A drone's arm folds sideways at a joint that a nut locks. This is the hub-side half. The datum is the joint plane, square to the arm's axis; distances run towards the hub.

- Arm tube: 40 ±0.15 mm, bonded, ending at 20 mm. An 18 mm wide ring with a 44 mm bore squeezes the fitting round it, centred at 57 mm. Two 4 mm rivets enter there from the sides.
- Nut: Tr52 x 3, engaging from 3 to 11 mm. Its 49 mm bore passes over the front.
- Hinge: an upright 5 mm pin, 28 mm long, in the joint plane, 16 mm left of the axis as seen from the hub. It goes through a 16 mm thick tongue on the other half, which swings 118° to the left and stops there against flats on this half, 21 mm left of the axis.
- Lock spring: two 3 mm rivets underneath, at 36.5 and 43 mm, on a 44 mm diameter.
- Lead liner: 20.08 mm outside, with a 20.6 mm snap bead just behind the joint plane.
- Load: 153 N m upward bending. Rain and grit. 1,200 a year.

Most of the part is round, so it is turned from 6061-T6 bar and threaded, and the hinge is milled afterwards. The bending is carried by the flat face and the thread. With a 24 mm lever the nut pulls 6.4 kN, about 28 MPa in shear over half the thread, less the fork's cut.

The fork is 16.2 mm wide and 14.5 mm deep. Its cheeks end in 5 mm radii round the pin, the only metal in front of the joint plane. The pin fits tightly and stands on a step in the lower cheek; a 2.5 mm hole below lets it be driven out.

The rear is bored 40.3 mm for adhesive, and an 18 mm slit lets the 1.85 mm wall close on the tube. A groove of 20.7 mm holds the liner's bead. Five 7.5 mm holes on the side away from the hinge save mass.

The model, in build123d:

```python
"""Fixed half. The origin is on the arm's axis in the joint plane; x runs away from the hub, so the brief's distances are negative here, y points left and z up."""

from math import cos, radians, sin, tan
from build123d import *

TUBE_D = 40
DRILL_POINT = 118
HALF_D = 44
HALF_BORE = TUBE_D + 0.3
FIXED_END = -66
MOVING_END = 80
FIXED_SEAT = -20
LOCK_D, LOCK_PITCH, LOCK_FROM, LOCK_TO, NOSE_D = 52, 3, -11, -2, 48  # Tr52 x 3
LOCK_DEPTH = 1.75
LOCK_TIP = 1.2
LOCK_FLANK = 15
LEAD_BORE = 20
WEB_HOLE_R, WEB_HOLE_D = 15, 7.5  # five holes lighten each half
BEAD_GROOVE_D, BEAD_GROOVE_FROM, BEAD_GROOVE_TO = 20.7, 1.3, 3  # from the half's face
PIN_Y = 16
PIN_D = 5
KNUCKLE = 5
FORK_GAP = 16.2
FORK_HOLE = PIN_D
PIN_FOOT, PIN_VENT = -13, 2.5  # the pin stands on a step in the lower cheek, over a hole to drive it out by
FORK_DEPTH = 14.5
SLIT, SLIT_LENGTH = 2, 18
COLLAR_W = 18
COLLAR_X = (FIXED_END + COLLAR_W / 2, MOVING_END - COLLAR_W / 2)
CATCH_RIVETS = (-43, -36.5)
CATCH_HOLE = 3.1
X_UP = Rot(0, 90, 0)
Y_UP = Rot(-90, 0, 0)


def polar(r, angle, across=0):
    a = radians(angle)
    return r * cos(a) - across * sin(a), r * sin(a) + across * cos(a)


def circle_of(r, count, first=0):
    return [polar(r, first + 360 * i / count) for i in range(count)]


def drilled(places, d, depth=None):
    with Locations(*places):
        Hole(d / 2, depth)


def outline(points, plane=Plane.XY):
    """A closed outline; a third figure rounds that corner."""
    with BuildSketch(plane) as sketch:
        Polygon(*[p[:2] for p in points], align=None)
        for p in points:
            if len(p) > 2:
                fillet(sketch.vertices().sort_by_distance(p[:2])[0], p[2])
    return sketch.sketch


def turned_along_x(profile):
    """Revolves (x, radius) about x."""
    revolve(outline(profile), Axis.X)


WEB_HOLES = circle_of(WEB_HOLE_R, 8, 90)[:5]  # (y, z)


def knuckle(toward):
    """Cuts a half's nose back to its face, but for the round knuckle that points toward +x or -x."""
    with BuildSketch() as waste:
        Rectangle(2 * KNUCKLE, 60, align=(Align.MIN if toward > 0 else Align.MAX, Align.CENTER))
        with Locations((0, PIN_Y)):
            Circle(KNUCKLE, mode=Mode.SUBTRACT)
    extrude(waste.sketch, 30, both=True, mode=Mode.SUBTRACT)


def tube_socket(end, rivet_x):
    """The slit that lets the collar squeeze a half, and the holes of its rivets."""
    with BuildSketch(Plane.XY.offset(-HALF_D / 2 - 1)) as slit:
        with Locations((end, 0)):
            SlotOverall(2 * SLIT_LENGTH, SLIT)
    extrude(slit.sketch, 5, mode=Mode.SUBTRACT)
    drilled([Pos(rivet_x, 0, 0) * Y_UP], 4.1, HALF_D)


def bead_groove(toward):
    """The groove for a liner's bead, behind the face of the half that lies toward +x or -x."""
    start, end, r = toward * BEAD_GROOVE_FROM, toward * BEAD_GROOVE_TO, BEAD_GROOVE_D / 2
    revolve(outline([(start, 0), (end, 0), (end, r), (start, r)]), Axis.X, mode=Mode.SUBTRACT)


def lock_thread(root, toward, start):
    """Cuts the trapezoidal groove, right-handed about x; its bottom lies at the radius root, and it opens outward (1) or inward (-1)."""
    reach = LOCK_DEPTH + 0.3
    tip, mouth = LOCK_TIP / 2, LOCK_TIP / 2 + reach * tan(radians(LOCK_FLANK))
    groove = outline([(root, -tip), (root + toward * reach, -mouth), (root + toward * reach, mouth), (root, tip)], Plane.XZ)
    turn = Solid.sweep(groove.face(), Wire([Edge.make_helix(LOCK_PITCH, LOCK_PITCH, root)]), is_frenet=True)
    for i in range(4):
        add(X_UP * Pos(0, 0, start + i * LOCK_PITCH) * turn, mode=Mode.SUBTRACT)


MALE_ROOT = LOCK_D / 2 - LOCK_DEPTH
MALE_START = LOCK_FROM - LOCK_PITCH / 2
FIXED_OUTSIDE = [(FIXED_END, HALF_D / 2 - 0.4), (FIXED_END + 0.4, HALF_D / 2), (LOCK_FROM, HALF_D / 2), (LOCK_FROM, LOCK_D / 2 - 1),
                 (LOCK_FROM + 1, LOCK_D / 2), (LOCK_TO - 2, LOCK_D / 2), (LOCK_TO, NOSE_D / 2), (KNUCKLE, NOSE_D / 2)]
FIXED_INSIDE = [(FIXED_END, HALF_BORE / 2 + 0.5), (FIXED_END + 0.5, HALF_BORE / 2), (FIXED_SEAT, HALF_BORE / 2), (FIXED_SEAT, LEAD_BORE / 2 + 3),
                (FIXED_SEAT + 3, LEAD_BORE / 2), (KNUCKLE, LEAD_BORE / 2)]

with BuildPart() as half:
    turned_along_x(FIXED_OUTSIDE + FIXED_INSIDE[::-1])
    bead_groove(-1)
    lock_thread(MALE_ROOT, 1, MALE_START)
    knuckle(1)
    with Locations((-FORK_DEPTH, PIN_Y + KNUCKLE, 0)):
        Box(30, 10, 60, align=(Align.MIN, Align.MIN, Align.CENTER), mode=Mode.SUBTRACT)
    with Locations((-FORK_DEPTH, 0, 0)):
        Box(30, 30, FORK_GAP, align=(Align.MIN, Align.MIN, Align.CENTER), mode=Mode.SUBTRACT)
    drilled([(0, PIN_Y, LOCK_D / 2)], FORK_HOLE, LOCK_D / 2 - PIN_FOOT)
    with Locations((0, PIN_Y, PIN_FOOT)):
        CounterSinkHole(PIN_VENT / 2, FORK_HOLE / 2, LOCK_D / 2, counter_sink_angle=DRILL_POINT)
    drilled([Pos(0, y, z) * X_UP for y, z in WEB_HOLES], WEB_HOLE_D)
    tube_socket(FIXED_END, COLLAR_X[0])
    drilled([Pos(x, 0, -HALF_D / 2) for x in CATCH_RIVETS], CATCH_HOLE, 4)

result = half.part
```
